Bearing body for the joints of a sweeper's side brush arms. Each arm has one level joint, for lifting, and one upright joint, for giving way.

- Stud: 18 diameter, 78.5 from its shoulder to the retaining clip.
- A flanged plain bush goes into each end: 18 × 20, 17 long with its collar, collar 26 across and 1 thick.
- Steel plates 8 thick are welded to its outside and are cut to suit it.
- Load: a rack foot pushes the brush sideways with up to 380 N, 315 from the level joint's axis. The arm itself weighs about 10 kg.
- Slow swings of up to 18°, in dust.
- Number: 240 a year, all alike.

An overhung arm wants its two bushes far apart. The stud gives 78.5 mm; less two collars and 0.5 mm of play, the sleeve is 76 mm long, and the bushes' middles stand 60 mm apart. The push's 380 × 0.315 = 120 N m then loads each bush of the level joint with 2,000 N, or 7 MPa, which is little for a plain bush.

The bore is 20 mm, reamed for the bushes. The outside is 34 mm, so the wall is 7 mm. That is far more than the load needs, but 8 mm plates are welded on, and a thin wall would pull the bore out of round. It also gives the 26 mm collars a full face to sit against.

I turn it from S355 bar, which welds well. Chamfers of 0.5 mm lead the bushes in.

CAD program (FreeCAD, mm):

```python
"""Swing sleeve."""

import FreeCAD as App
import Part
from FreeCAD import Vector

SLEEVE_L = 76
BUSH_D = 20
SLEEVE_R = 17


def spun(profile):
    """Revolves (radius, z) corners about the z axis."""
    points = [Vector(r, 0, z) for r, z in profile]
    face = Part.Face(Part.makePolygon(points + points[:1]))
    return face.revolve(Vector(0, 0, 0), Vector(0, 0, 1), 360)


def sleeve(length):
    h, r, out = length / 2, BUSH_D / 2, SLEEVE_R
    return spun([(r + 0.5, -h), (out - 0.5, -h), (out, 0.5 - h), (out, h - 0.5), (out - 0.5, h), (r + 0.5, h), (r, h - 0.5), (r, 0.5 - h)])


result = sleeve(SLEEVE_L)
Part.show(result)
```
